**Job:** closes the bottom of an oil-filled housing, supports the lower bearing of a vertical shaft and sets the shaft's height.

**Neighbours, measured upward from the part's outer face:**
- M100x2 thread in the housing for 10 mm, shoulder at 14 mm, then a 95 mm H7 bore.
- Bearing cup 95 mm outside, resting at 24 mm; its cage needs 85 mm diameter and 4 mm depth.
- The shaft ends at 24 mm and does not pass through.
- A drain channel runs round the bore from 21 to 27 mm. A 6 mm hole, centred at 25 mm, empties it.
- A brass-tipped M6 screw in the housing bears on the plug's thread at 6 mm and locks it.

**Load:** 8 kN downward, plus preload.

**Also:** 1 mm of adjustment each way; no leak; oil caught under the bearing must be able to drain. 600 a year.

All the dial's weight ends here, and so does the oil. A solid screwed plug does both jobs. It is C45, turned and blackened.

At least 8 mm of M100x2 stays engaged over the whole travel. Taking half of that length as metal, 8 kN shears it at about 6 MPa. Above the thread a pilot with an O-ring seals in the 95 mm bore.

The inner end is recessed 85 mm wide and 4 mm deep for the cage, leaving a rim that carries the cup at about 7.5 MPa. That recess would hold stale oil, so two crossed cuts, 10 mm wide and 2.5 mm deep, open the rim in four places to the drain channel. They meet it at every setting. The hole that empties the channel begins at 22 mm, so the lowest 2 mm of the recess keeps its oil, and 3 mm with the plug screwed out by 1 mm.

The rest of the plug stays solid, 20 mm thick. Two blind 5 mm holes take a pin spanner and do not break the seal.

The model, in FreeCAD:

```python
"""Lower retainer, drawn upside down: its outer face is at z = 0, and its inner end, uppermost in the housing, at z = -24."""

import FreeCAD as App
import Part
from FreeCAD import Vector

LOWER_BEARING = (60, 95, 23, 17.5)
LOWER_CAGE = (85, 4)
PILOT_PLAY = 0.08
BREAK = 0.5
SMALL_PORT = (100, 2, LOWER_BEARING[1])
THREAD_L = 12
PLUG_L = 24
GROOVE_W = 4
GROOVE_DEPTH = 2.4
GROOVE_MID = 6
END_SLOT = (10, 2.5)
PIN_D = 5
PIN_DEPTH = 5
RING_PIN_R = 32


def drilled(d, depth, mouth=0):
    """A hole from z = 0 down, with a chamfered mouth."""
    hole = Part.makeCylinder(d / 2, depth, Vector(0, 0, -depth))
    if mouth:
        r = d / 2 + mouth
        hole = hole.fuse(Part.makeCone(0, r, r, Vector(0, 0, -r))).removeSplitter()
    return hole


def plug_profile(thread, pitch, bore):
    """The outside of the retainer, from its inner end up to its outer face at z = 0."""
    r, pilot, lead = thread / 2, (bore - PILOT_PLAY) / 2, 0.75 * pitch
    return [(bore / 2 - BREAK, -PLUG_L), (pilot, BREAK - PLUG_L), (pilot, -THREAD_L), (r - lead, -THREAD_L), (r, lead - THREAD_L), (r, -BREAK), (r - BREAK, 0)]


def turned(points):
    """A solid of revolution about Z from (radius, z) points."""
    corners = [Vector(x, 0, z) for x, z in points]
    face = Part.Face(Part.makePolygon(corners + corners[:1]))
    return face.revolve(Vector(0, 0, 0), Vector(0, 0, 1), 360)


def plug(size, *inside):
    """A threaded plug with its O-ring groove; inside runs from the face round to the inner end."""
    body = turned(plug_profile(*size) + list(inside))
    r, mid = size[2] / 2, GROOVE_MID - PLUG_L
    low, high = mid - GROOVE_W / 2, mid + GROOVE_W / 2
    groove = turned([(r - GROOVE_DEPTH, low), (r + GROOVE_DEPTH, low), (r + GROOVE_DEPTH, high), (r - GROOVE_DEPTH, high)])
    return body.cut(groove)


def dished(d, depth, length):
    return [(0, 0), (0, depth - length), (d / 2, depth - length), (d / 2, -length)]


retainer = plug(SMALL_PORT, *dished(*LOWER_CAGE, PLUG_L))

slot_w, slot_depth = END_SLOT
slot = Part.makeBox(SMALL_PORT[0], slot_w, slot_depth, Vector(-SMALL_PORT[0] / 2, -slot_w / 2, -PLUG_L))
for angle in (0, 90):
    retainer = retainer.cut(slot.rotated(Vector(0, 0, 0), Vector(0, 0, 1), angle))

pin_hole = drilled(PIN_D, PIN_DEPTH, BREAK)
for x in (RING_PIN_R, -RING_PIN_R):
    retainer = retainer.cut(pin_hole.translated(Vector(x, 0, 0)))

result = retainer.removeSplitter()
Part.show(result)
```
